- Job: carry a spraying drone's flight electronics and sensors ahead of its frame, open to a hood above.
- Datum: centre of the frame's upright front face, level with the hood's joint. x across, y forward, z down; mm.
- Frame: four M5 threads at x ±35.5, z 15 and 53; 24 mm cable opening at z 21.
- Hood: its gasket follows corners (±47, 0.5), (±75, 40), (±70, 183.5); screws at (±81, 66) and (±78, 154).
- Power board, 116 × 50: fixings at x ±53, y 36 and 76.
- Computer on gel mounts: M3 at x ±43, y 95 and 145.
- Front radar at z 31 and camera at z 79, on an upright face at y 184. Terrain radar at y 18 and second camera at (36, 167), facing down. Each has M3 threads 13 mm either side of its lead.
- Radome: M4 at x ±51, z 31.
- Sensors weigh 240 g together. Rain, spray and vibration.
- 8,000 a year.

One open-topped tub can hold everything the brief lists, and at 8,000 a year a mould pays for it. Glass-filled nylon gives stiffness at a basic wall of 2.5 mm.

The tub is 100 mm deep, which leaves room for the camera below the radar on the front wall. Its sides have 0.6° of draft, but the frame and the forward sensors need upright faces. So the rear wall has a flat pad 84 mm wide and the front wall one 122 mm wide. The holes in these two walls lie across the mould's pull and are formed by slides.

Four posts raise the power board 12 mm above the underside, with 2.3 mm holes for tapping screws. The computer's gel mounts are screwed through plain 3.4 mm holes in the floor. Four lugs outside the rim take the hood's screws in bosses 13 mm deep, so these screws don't pierce the sealed room. Left dry, the sensors' backs would let water creep into their 14 mm lead openings, and more would come in along the screws through the floor and walls. So each sensor is bedded on a bead of alkoxy-cure silicone, laid round its lead opening and both its screw holes. The screws of the frame, the radome and the computer's mounts get the same sealant under their heads. This kind gives off no acid that would corrode the boards. It must cure before the drone gets wet, and a sensor that is replaced needs a fresh bead. Round the 24 mm cable opening, a foam ring on the frame presses against the rear wall and keeps the water out.

The part in FreeCAD (millimetres):

```python
"""Nose tray. Here z points up, and the brief's datum lies at (0, 296, 555)."""

import math

import FreeCAD as App
import Part
from FreeCAD import Vector

FORE = Vector(0, 1, 0)
UP = Vector(0, 0, 1)
DOWN = Vector(0, 0, -1)
SIDES = (1, -1)


def corners(x, y):
    return [(x, y), (-x, y), (-x, -y), (x, -y)]


ARM_Z = 530
DRAFT = 1
BEAM_OUT = 296
NOSE_BOLTS = [(x, z) for x in (-35.5, 35.5) for z in (-28, 10)]
NOSE_WAY_Z = 4
NOSE_LOW, NOSE_RIM, NOSE_FRONT, NOSE_WALL = 455, 555, 480, 2.5
NOSE_PLAN = [(47, BEAM_OUT + 0.5, 4), (75, 336, 24), (70, NOSE_FRONT - 0.5, 8)]
HOOD_BOLTS = [(s * x, y) for s in SIDES for x, y in ((81, 362), (78, 450))]
NOSE_BOARD_Z = NOSE_LOW + 12
HUB_Y = 352
HUB_BOLTS = corners(53, 20)
FLIGHT_Y = 416
FLIGHT_BOLTS = corners(43, 25)
RADAR_Z, CAMERA_Z, RADOME_BOLTS, SENSOR_BOLT = 524, 476, (-51, 51), 13
SENSOR_SEATS = {
    "radar": (Vector(0, NOSE_FRONT, RADAR_Z), FORE),
    "front camera": (Vector(0, NOSE_FRONT, CAMERA_Z), FORE),
    "down camera": (Vector(36, 463, NOSE_LOW), DOWN),
    "terrain radar": (Vector(0, 314, NOSE_LOW), DOWN),
}


def outline(points, z):
    """A flat wire at height z round corners (x, y, radius)."""
    spots, ends, edges = [Vector(x, y, z) for x, y, radius in points], [], []
    for k, (x, y, radius) in enumerate(points):
        here = spots[k]
        back = (spots[k - 1] - here).normalize()
        on = (spots[(k + 1) % len(spots)] - here).normalize()
        half = back.getAngle(on) / 2
        reach = radius / math.tan(half)
        crown = here + (back + on).normalize() * (radius / math.sin(half) - radius)
        ends.append((here + back * reach, crown, here + on * reach))
    for k, (start, crown, end) in enumerate(ends):
        edges.append(Part.LineSegment(ends[k - 1][2], start).toShape())
        edges.append(Part.Arc(start, crown, end).toShape())
    return Part.Wire(edges)


def mirrored(*half):
    """The corners of the right half, followed by those of the left."""
    return [*half, *[(-p[0], *p[1:]) for p in half[::-1]]]


def inset(points, by):
    """The corners of a convex anticlockwise outline, moved inward."""
    spots, out = [Vector(x, y, 0) for x, y, radius in points], []
    for k, point in enumerate(points):
        a = (spots[k] - spots[k - 1]).normalize()
        b = (spots[(k + 1) % len(spots)] - spots[k]).normalize()
        moved = spots[k] + Vector(-a.y - b.y, a.x + b.x, 0) * (by / (1 + a.dot(b)))
        out.append((moved.x, moved.y, point[2] - by))
    return out


def rect(wide, long, radius, at):
    return [(at[0] + x, at[1] + y, radius) for x, y in corners(wide / 2, long / 2)]


def prism(points, start, end, draft, edge=0):
    """The outline extruded from height start to height end; it narrows by draft, and its far edge is rounded."""
    by = abs(end - start) * math.tan(math.radians(draft))
    solid = Part.makeLoft([outline(points, start), outline(inset(points, by), end)], True, True)
    if edge:
        solid = solid.makeFillet(edge, [e for e in solid.Edges if abs(e.CenterOfMass.z - end) < 1e-3])
    return solid


def boss(d, at, start, end):
    """A round boss from height start to height end; it narrows by DRAFT."""
    high = abs(end - start)
    tip = d / 2 - high * math.tan(math.radians(DRAFT))
    return Part.makeCone(d / 2, tip, high, Vector(*at, start), UP if end > start else DOWN)


def hole(d, at, start, end):
    """An upright hole from height start up to height end."""
    return Part.makeCylinder(d / 2, end - start, Vector(*at, start))


def seat_hole(d, x, seat):
    """A hole through the wall at a sensor's seat, x off its middle."""
    spot, normal = seat
    return Part.makeCylinder(d / 2, 6, spot + Vector(x, 0, 0) - normal * 5, normal)


def block(x0, x1, y0, y1, z0, z1):
    return Part.makeBox(x1 - x0, y1 - y0, z1 - z0, Vector(x0, y0, z0))


def nose_room():
    return prism(inset(mirrored(*NOSE_PLAN), NOSE_WALL), NOSE_RIM, NOSE_LOW + NOSE_WALL, 0.6)


tray = prism(mirrored(*NOSE_PLAN), NOSE_RIM, NOSE_LOW, 0.6, 2.5)
added = [
    block(-42, 42, BEAM_OUT, BEAM_OUT + 2.5, 494, NOSE_RIM),
    block(-61, 61, NOSE_FRONT - 2.5, NOSE_FRONT, 462, NOSE_RIM),
]
for x, y in HOOD_BOLTS:
    added.append(boss(8, (x, y), NOSE_RIM, NOSE_RIM - 13))
    added.append(prism(rect(13, 9, 3, (x - math.copysign(2.2, x), y)), NOSE_RIM, NOSE_RIM - 3, DRAFT))
tray = tray.multiFuse(added).removeSplitter()
tray = tray.cut(nose_room())

seats = [(x, HUB_Y + y) for x, y in HUB_BOLTS]
tray = tray.cut([hole(3.4, (x, FLIGHT_Y + y), NOSE_LOW, NOSE_LOW + NOSE_WALL) for x, y in FLIGHT_BOLTS])
tray = tray.multiFuse([boss(6.6, at, NOSE_LOW + 1, NOSE_BOARD_Z) for at in seats]).removeSplitter()

holes = [hole(2.3, at, NOSE_LOW + 2, NOSE_BOARD_Z) for at in seats]
holes += [hole(2.8, at, NOSE_RIM - 14, NOSE_RIM) for at in HOOD_BOLTS]
for d, (x, z) in [*[(5.5, at) for at in NOSE_BOLTS], (24, (0, NOSE_WAY_Z))]:
    holes.append(Part.makeCylinder(d / 2, 7, Vector(x, BEAM_OUT - 1, ARM_Z + z), FORE))
# Each sensor is bedded on a bead of sealant round its three holes; the other screws through floor and walls have sealant under their heads
for seat in SENSOR_SEATS.values():
    for d, x in ((3.4, -SENSOR_BOLT), (14, 0), (3.4, SENSOR_BOLT)):
        holes.append(seat_hole(d, x, seat))
holes += [seat_hole(4.5, x, SENSOR_SEATS["radar"]) for x in RADOME_BOLTS]
tray = tray.cut(holes).removeSplitter()

result = tray
Part.show(result)
```
